Rows of small lamps on a power switch's front show which supply feeds the load. A lit lamp must not make its dark neighbour glow, and all lamps must stand equally high. One part between lamp board and front panel should do both.

Datum: first lamp column, centre line, face of the board; x/y in the board, z toward the panel, mm.
- The steel panel's back is at z 4.8.
- Eighteen 3 mm lamps, flange 3.8 across, underside at z 1.6; two 0.5 leads, 2.54 apart along x. Seven columns at 6.35 pitch have a lamp above and below the line, at y ±10.9 (four columns), ±8.5, ±6 and ±3.5. Four more follow on the line.
- Three legend lamps lie flat on the board: x -6.35, y ±10.9, behind 4.5 holes; and x 71.8, y 0, behind an 8 x 4.5 slot.
- Board supports, 4.2 across, stand on the line at x -15.7 and 83.3.

It sits inside mains equipment. 4,000 a year.

Each lamp gets its own cell in one black moulding. PC-ABS V0 is opaque and flame retardant, as a part inside mains equipment should be, and 21 cells are too much to machine 4,000 times a year.

The cells are 5 mm across, which leaves 1.35 mm of wall between lamps at 6.35 mm pitch. Outside, the round cells are 7.6 mm squares. Neighbouring squares overlap, so they merge into a single piece that follows the lamps' pattern.

A floor 1.6 mm thick sets the height: each 3 mm lamp is pushed down on it before soldering. The 0.6 mm cove at the floor's edge leaves a flat 3.7 mm across, which keeps the 3.8 mm flange near the middle. The leads pass through a slot of 3.7 x 1.3 mm.

The legend lamps lie on the board, so their cells are open right through, and the last is a slot 8.5 mm long to light its wider window.

The walls stop 0.25 mm short of the panel, so the baffle never props the board. Walls have 1 degree of draft.

CAD program (FreeCAD, mm):

```python
"""Light baffle. The brief's datum lies at x -64.3, y 20.9 here; z is 0 on the board's face and runs toward the panel."""

import math

import FreeCAD as App
import Part
from FreeCAD import Vector

SHEET = 1.2
COVE = 0.4
PATH_X = -64.3
PATH_Z = 20.9
LAMP_PITCH = 6.35
PATH_RISE = [10.9, 10.9, 10.9, 10.9, 8.5, 6, 3.5]  # of each source's lamps from the output's line
PATH_LAMPS = [(PATH_X + k * LAMP_PITCH, PATH_Z + way * rise) for way in (1, -1) for k, rise in enumerate(PATH_RISE)]
PATH_LAMPS += [(PATH_X + k * LAMP_PITCH, PATH_Z) for k in range(7, 11)]
SOURCE_LEGENDS, OUTPUT_LEGEND = [(PATH_X - LAMP_PITCH, PATH_Z + way * PATH_RISE[0]) for way in (1, -1)], (7.5, PATH_Z)  # middles of the legend lamps' cells
LEGEND_HOLE = 4.5
LEGEND_SLOT = 8
FACE_GAP = 6  # panel's front face to the lamp board
LAMP_SEAT = 4.4  # front face to the underside of a lamp's flange
BAFFLE_CELL, BAFFLE_BORE, BAFFLE_COVE, BAFFLE_SLOT, BAFFLE_PLAY = 7.6, 5, 0.6, (3.7, 1.3), 0.25
OUTPUT_CELL = (LEGEND_SLOT - LEGEND_HOLE + BAFFLE_CELL, BAFFLE_CELL)
DRAFT = math.tan(math.radians(1))


def baffle_corners():
    """Corners around all the cells, clockwise."""
    half = BAFFLE_CELL / 2
    left = SOURCE_LEGENDS[0][0] - half
    right = OUTPUT_LEGEND[0] + OUTPUT_CELL[0] / 2
    outer = [(left, PATH_RISE[0] + half)]
    inner = [(left, PATH_RISE[0] - half)]
    for k, (rise, after) in enumerate(zip(PATH_RISE, PATH_RISE[1:] + [0])):
        if after < rise:
            x = PATH_X + k * LAMP_PITCH + half
            outer += [(x, rise + half), (x, after + half)]
            if after - half > 0:
                x = PATH_X + (k + 1) * LAMP_PITCH - half
                inner += [(x, rise - half), (x, after - half)]
            elif rise - half > 0:
                # the two sources' cells meet here
                inner.append((PATH_X + (k + 1) * LAMP_PITCH - half, rise - half))
    outer.append((right, half))
    corners = outer + [(x, -y) for x, y in reversed(outer)]
    corners += [(x, -y) for x, y in inner] + inner[::-1]
    return [Vector(x, PATH_Z + y, 0) for x, y in corners]


def rounded(corners, radius, inset, z):
    """Wire through square corners given clockwise, rounded and then moved inwards."""
    arcs = []
    for i, corner in enumerate(corners):
        u = (corner - corners[i - 1]).normalize()
        v = (corners[(i + 1) % len(corners)] - corner).normalize()
        center = corner + (v - u) * radius + Vector(0, 0, z)
        r = radius + u.cross(v).z * inset  # outside corners get tighter, inside corners wider
        arcs.append((center - v * r, center + (u - v) * (r / math.sqrt(2)), center + u * r))
    edges = []
    for i, arc in enumerate(arcs):
        edges.append(Part.LineSegment(arcs[i - 1][2], arc[0]).toShape())
        edges.append(Part.Arc(*arc).toShape())
    return Part.Wire(edges)


def slot(size, at, z):
    """Slot with round ends, lying along x."""
    r = size[1] / 2
    c = size[0] / 2 - r
    x, y = at
    a, b = Vector(x - c, y - r, z), Vector(x + c, y - r, z)
    d, e = Vector(x + c, y + r, z), Vector(x - c, y + r, z)
    return Part.Wire([
        Part.LineSegment(a, b).toShape(),
        Part.Arc(b, Vector(x + c + r, y, z), d).toShape(),
        Part.LineSegment(d, e).toShape(),
        Part.Arc(e, Vector(x - c - r, y, z), a).toShape(),
    ])


def grown(size, by):
    return size[0] + by, size[1] + by


high, seat = FACE_GAP - SHEET - BAFFLE_PLAY, FACE_GAP - LAMP_SEAT
corners = baffle_corners()
baffle = Part.makeLoft([rounded(corners, 2 * COVE, 0, 0), rounded(corners, 2 * COVE, high * DRAFT, high)], True, True)

# a cell for each lamp
bore = Part.makeCone(BAFFLE_BORE / 2 - (high - seat) * DRAFT, BAFFLE_BORE / 2, high - seat, Vector(0, 0, seat))
bore = bore.makeFillet(BAFFLE_COVE, [e for e in bore.Edges if e.CenterOfMass.z < seat + 0.01])
baffle = baffle.cut([bore.translated(Vector(x, y, 0)) for x, y in PATH_LAMPS])
baffle = baffle.cut([Part.Face(slot(BAFFLE_SLOT, at, 0)).extrude(Vector(0, 0, seat)) for at in PATH_LAMPS])

# the legends' lamps lie on the board, in open cells
baffle = baffle.cut([
    Part.makeCone(BAFFLE_BORE / 2 - high * DRAFT, BAFFLE_BORE / 2, high, Vector(x, y, 0))
    for x, y in SOURCE_LEGENDS
])
output_slot = grown(OUTPUT_CELL, BAFFLE_BORE - BAFFLE_CELL)
baffle = baffle.cut(Part.makeLoft([
    slot(grown(output_slot, -2 * high * DRAFT), OUTPUT_LEGEND, 0),
    slot(output_slot, OUTPUT_LEGEND, high),
], True, True))

result = baffle
Part.show(result)
```
